I need the threaded half of a two-piece clamp that fixes a toy robot's arm tube to its joint. Take the tube's axis and the locking hole as datum: x along the tube, y across, z outward through the hole.

The tube is 40 mm outside and 1.2 mm thick, with a 2 mm slit on each side at its end. It sits on a plastic spigot, 37.4 mm outside, 1.6 mm wall. Tube and spigot both have a 4.2 mm hole at x 0. The joint's shoulder stands at x 11.

The other half lies opposite. Its screws, 2.2 mm tapping, come through at y −24.6 and 22.9 and reach 5 mm past the tube's centre plane. The halves must not touch before the tube is tight. The joint bends with up to 7.4 N m, and the load twists it with 0.2 N m. When the arm stands upright and is pushed sideways, the twist reaches about 2 N m before the turret's clutch slips. Annual need: 80,000.

The clamp has two jobs: squeeze the slit tube onto its spigot, and stop it turning or sliding off. A half ring in moulded ABS does both in one piece.

Its face stands 0.4 mm off the centre plane, so two halves leave 0.8 mm between them and the screws pull on the tube, not on each other. A moulded 3.95 mm peg passes through the tube and into the spigot's wall. With a peg in each half, 0.2 N m puts only about 5 N on each, and 2 N m about 50 N. That is 4 MPa of shear in the peg and 10 MPa of pressure on the edge of the tube's hole, where ABS yields at about 40 MPa, so the pegs hold.

The ring is 21.4 mm long, which leaves 0.3 mm to the shoulder. It is hollow: a 1.6 mm skin with 1.7 mm rims at both ends that bear on the tube, so most of it has no thick section to sink. The skin will still sink a little over the 4 mm peg and at the screw at y 22.9, whose block is solid above its hole and some 5 mm thick; that shows, but takes nothing from the grip. One side runs out to an ear for the farther screw. Blocks inside carry the 1.6 mm pilot holes, 5.3 mm deep, just past the screws' tips.

The model, in build123d:

```python
"""Collar base."""

from math import acos, atan2, cos, degrees, hypot, radians, sin, tan
from build123d import *

WALL = 1.6
DRAFT = 1
RIB_DRAFT = 0.55
SMALL = dict(d=2.2, head=4.2, high=1.8, hole=2.5, pilot=1.6, well=5.0, boss=5.0)
PILOT_DEPTH = 8.6
TUBE_D, TUBE_WALL = 40, 1.2
SPIGOT_R = TUBE_D / 2 - TUBE_WALL - 0.1
COLLAR_R, COLLAR_WIDE, COLLAR_EAR, COLLAR_L, COLLAR_SEAT, PEG_D = 23.6, 25.6, 28, 21.4, 4.5, 4
COLLAR_GAP = 0.8


def polar(r, angle, about=(0, 0)):
    return about[0] + r * cos(radians(angle)), about[1] + r * sin(radians(angle))


def filled(edges):
    face = Face(Wire(edges))
    return face if face.normal_at().Z > 0 else -face


def outline(points):
    """A polygon; a third number rounds that corner."""
    corners = []
    for before, here, after in zip([points[-1], *points], points, [*points[1:], points[0]]):
        p = Vector(*here[:2])
        if len(here) < 3 or not here[2]:
            corners.append([p])
            continue
        a, b = (Vector(*before[:2]) - p).normalized(), (Vector(*after[:2]) - p).normalized()
        half = acos(a.dot(b)) / 2
        corners.append([p + a * (here[2] / tan(half)), p + (a + b).normalized() * (here[2] / sin(half) - here[2]), p + b * (here[2] / tan(half))])
    edges = []
    for corner, following in zip(corners, [*corners[1:], corners[0]]):
        edges += [Edge.make_three_point_arc(*corner)] if len(corner) == 3 else []
        edges += [Edge.make_line(corner[-1], following[0])] if (corner[-1] - following[0]).length > 1e-6 else []
    return filled(edges)


def arcs(points):
    """A closed chain of arcs through start, middle, end, middle, end and so on; None for a middle gives a line."""
    ends = [*points[2::2], points[0]]
    return filled([Edge.make_three_point_arc(a, m, b) if m else Edge.make_line(a, b) for a, m, b in zip(points[::2], points[1::2], ends)])


def rect(x0, x1, y0, y1, r=0):
    return outline([(x0, y0, r), (x1, y0, r), (x1, y1, r), (x0, y1, r)])


def disc(d, at=(0, 0)):
    return Pos(*at) * Rot(Z=37) * Face(Wire.make_circle(d / 2))


def discs(d, places):
    return [disc(d, at) for at in places]


def lobe(a, ra, b, rb):
    """Two circles and their tangents."""
    way = degrees(atan2(b[1] - a[1], b[0] - a[0]))
    touch = degrees(acos((ra - rb) / hypot(b[0] - a[0], b[1] - a[1])))
    return arcs([polar(ra, way + touch, a), polar(ra, way + 180, a), polar(ra, way - touch, a), None, polar(rb, way - touch, b), polar(rb, way, b), polar(rb, way + touch, b), None])


def prism(face, z0, z1, draft=RIB_DRAFT, on=Plane.XY):
    """The sketch at z0, drawn to z1 and narrowing on the way by its draft."""
    solid = Solid.extrude(Pos(Z=z0) * face, (0, 0, z1 - z0))
    if draft:
        sides = [f for f in solid.faces() if abs(f.normal_at().Z) < 0.5]
        solid = solid.draft(sides, Plane((0, 0, z0), z_dir=(0, 0, z1 - z0)), draft)
    return on.location * solid


def boss(faces, z0, z1, draft=RIB_DRAFT, on=Plane.XY, mode=Mode.ADD):
    add([prism(f, z0, z1, draft, on) for f in (faces if isinstance(faces, list) else [faces])], mode=mode)


def pocket(faces, z0, z1, draft=RIB_DRAFT, on=Plane.XY):
    boss(faces, z0, z1, draft, on, Mode.SUBTRACT)


def rib(faces, tip, root, on=Plane.XY):
    """Inside a room that is being cut: what is left standing, drawn at its tip."""
    pocket(faces, tip, root, -RIB_DRAFT, on)


def hole(d, places, z0, z1, on=Plane.XY):
    """Of that diameter at z0; a deep one widens toward z1, so that its core pin draws."""
    pocket(discs(d, places), z0, z1, -RIB_DRAFT * (abs(z1 - z0) > 5.5), on)


def pilot(screw, places, mouth, way, on=Plane.XY, depth=PILOT_DEPTH):
    """For a tapping screw that enters at the mouth and goes that way along z."""
    hole(screw["pilot"], places, mouth + way * depth, mouth - way * 0.5, on)


def along_x(y=0, z=0, x=0):
    """Sketch coordinates are (y, z)."""
    return Plane((x, y, z), x_dir=(0, 1, 0), z_dir=(1, 0, 0))


COLLAR_SCREWS = [(0, -24.6), (0, 22.9)]


def collar_section(by=0.0):
    """It swells toward one screw, and runs out to an ear for the other."""
    r = COLLAR_R - by
    return arcs([(COLLAR_WIDE - by, 0), polar(r + 0.6, 45), (0, r), polar(r, 110), polar(r, 133), None, (by + 0.1 - COLLAR_EAR, COLLAR_SEAT - by / 2), None, (by - COLLAR_EAR, 0), None])


def collar_half(screw_bosses):
    """Its peg passes through the tube into the spigot."""
    end, face = COLLAR_L / 2, COLLAR_GAP / 2
    with BuildPart() as part:
        add(prism(collar_section(), -end - 1, end + 1, 0, along_x()) & prism(rect(-end, end, -35, 35), face, 30, DRAFT))
        fillet([e for e in part.edges() if abs(e.center().X) > end - 1 and e.center().Z > face + 0.1], 0.8)
        with BuildPart(mode=Mode.SUBTRACT):
            add(prism(collar_section(WALL), -end, end, 0, along_x()) & prism(rect(1.7 - end, end - 1.7, -35, 35), -1, 30, DRAFT))
            rib(screw_bosses, -1, COLLAR_R)
        pocket(disc(TUBE_D), -end - 1, end + 1, 0, along_x())
        boss(disc(PEG_D - 0.05), SPIGOT_R - WALL + 0.2, COLLAR_R - 1, -RIB_DRAFT)
    return part.part


with BuildPart() as part:
    add(collar_half([rect(-2.4, 2.4, 15, 35), lobe(COLLAR_SCREWS[0], 2.3, (0, -35), 2.3), rect(-0.6, 0.6, -24, -15)]))
    pilot(SMALL, COLLAR_SCREWS, COLLAR_GAP / 2, 1, depth=5.3)

result = part.part
```
